Two 6008 ball bearings carry a turning camera head on a 40 mm spindle. This ring keeps their inner rings apart.

- Gap between the bearings: 23 mm, set by another spacer between the outer rings.
- Both bearings are pressed on together, with up to 3 kN going through this part.
- The inner rings are 49 mm across at their faces; the seals begin there.
- The outer spacer's bore is 60 mm.
- The bearings must run free, without preload.
- Dry and closed in. Build rate: 60 heads a year.

What matters is the length. If this ring is shorter than the outer spacer, pressing the bearings on loads the balls. So it is faced to the length of its outer spacer, 23 mm, with parallel ends.

It is turned from 6061 tube. The bore is 40.2 mm, which slides over the spindle and leaves the locating to the bearings. The outside is 46 mm: it stays 1.5 mm inside the inner rings' edge, so it can't rub on a seal, and it is far from the outer spacer.

Chamfers of 0.5 mm inside and 0.3 mm outside keep burrs off the bearing faces. The inner rings' own rounded corners reach up to 1.5 mm out from their bore, so they touch this ring only from 43 mm to 45.4 mm across. That leaves 167 mm² of contact, so 3 kN presses with 18 MPa, and aluminium is strong enough.

CAD program (CadQuery, mm):

```python
"""Pan inner spacer. It passes the press's force from one inner ring to the other."""

import cadquery as cq

# diameter, length, chamfer
INNER_SPACER = (46, 23, 0.3)
INNER_SPACER_BORE = (40.2, 23, 0.5)

diameter, length, chamfer = INNER_SPACER
bore_diameter, _, bore_chamfer = INNER_SPACER_BORE

spacer = (
    cq.Workplane("XY")
    .circle(diameter / 2)
    .circle(bore_diameter / 2)
    .extrude(length)
    .edges(cq.selectors.RadiusNthSelector(1))
    .chamfer(chamfer)
    .edges(cq.selectors.RadiusNthSelector(0))
    .chamfer(bore_chamfer)
)

result = spacer
```
